The boom of a hand-worked camera crane rocks on a cross axle. This hub sits in the boom and holds the axle's bearings.

Sizes from the boom's middle, along the axle:
- Boom: thin-walled aluminium, outer faces at ±45 mm, walls 3 mm. Its two holes are bored to suit the hub, up to 50 mm, since the flat sides end 30 mm above the axle's middle.
- Bearings: two 6004 (20 × 42 × 12 mm), outer faces at ±58 mm.
- A loose sleeve, 26 mm outside, lies between their inner rings.
- Fixed cheeks stand at ±60 mm. Within 80 mm diameter the space between boom and cheeks is free.
- Load: 650 N down, and 50 N·m when the operator pulls the boom sideways.
- The hub must not creep along or turn in the boom.
- 60 a year, dry use.

The bearings stand outside the boom's walls, so the hub has to reach through both and tie them together. I turn it from 6061 bar.

The body is 50.08 mm for a press fit in 50 mm holes, which leaves 4 mm of metal round each bearing. Sideways pull and weight together put at most 50/0.087 + 325 = 900 N on one wall. Over 50 × 3 mm that is 6 MPa.

A flange, 60 mm across and 5 mm thick, stops against one wall. Just outside the other, a groove takes a 50 mm circlip, so the hub can creep no more than 0.5 mm even if the press fit eases. The groove leaves 2.5 mm of metal over the bearing there. The end beyond the groove is 49.9 mm, which lets it enter the holes freely. The 50.08 mm body begins at the groove, where a sharp edge would shave the holes and loosen the fit. A 0.3 mm chamfer there starts at 49.48 mm and so leads the body in; it ends 0.05 mm outside the wall.

The through bore is 37 mm. It gives each outer ring a 2.5 mm shoulder and clears the sleeve by 5.5 mm. The 12 mm deep seats are bored to 41.99 mm, so the rings sit tight.

The model, in CadQuery:

```python
"""Lift hub."""

import cadquery as cq

LEAD = 0.5  # lead-in chamfer
TUBE_PRESS = 0.08
SEAT_FIT = 0.01
LIFT_BEARING = (20, 42, 12)  # 6004
LIFT_HUB_D, LIFT_HUB_HALF, LIFT_HUB_FLANGE, CIRCLIP_PLAY = 50, 58, (60, 5), 0.35
BOOM_W = 90


def seat_of(bearing):
    """Diameter and depth of a bearing's seat."""
    return round(bearing[1] - SEAT_FIT, 2), bearing[2]


def make_lift_hub():  # pressed through both walls of the boom up to its flange
    seat, wide = seat_of(LIFT_BEARING)
    d, wall, groove, end = LIFT_HUB_D + TUBE_PRESS, BOOM_W / 2, BOOM_W / 2 + CIRCLIP_PLAY, LIFT_HUB_HALF
    flange = cq.Workplane("XY", origin=(0, 0, -wall)).circle(LIFT_HUB_FLANGE[0] / 2).extrude(-LIFT_HUB_FLANGE[1])
    return (
        cq.Workplane("XY", origin=(0, 0, -end))
        .circle(d / 2)
        .extrude(end + groove)
        .faces(">Z")
        .chamfer(0.3)  # keeps the pressed body from shaving the holes, and ends outside the wall
        .faces(">Z")
        .workplane()
        .circle(47 / 2)
        .extrude(2.15)
        .faces(">Z")
        .workplane()
        .circle((LIFT_HUB_D - 0.1) / 2)
        .extrude(end - groove - 2.15)
        .union(flange)
        .faces(">Z")
        .workplane()
        .cboreHole(LIFT_BEARING[1] - 5, seat, wide)
        .faces("<Z")
        .workplane()
        .circle(seat / 2)
        .cutBlind(-wide)
        .faces("<Z or >Z")
        .edges()
        .chamfer(LEAD)
    )


result = make_lift_hub()
```
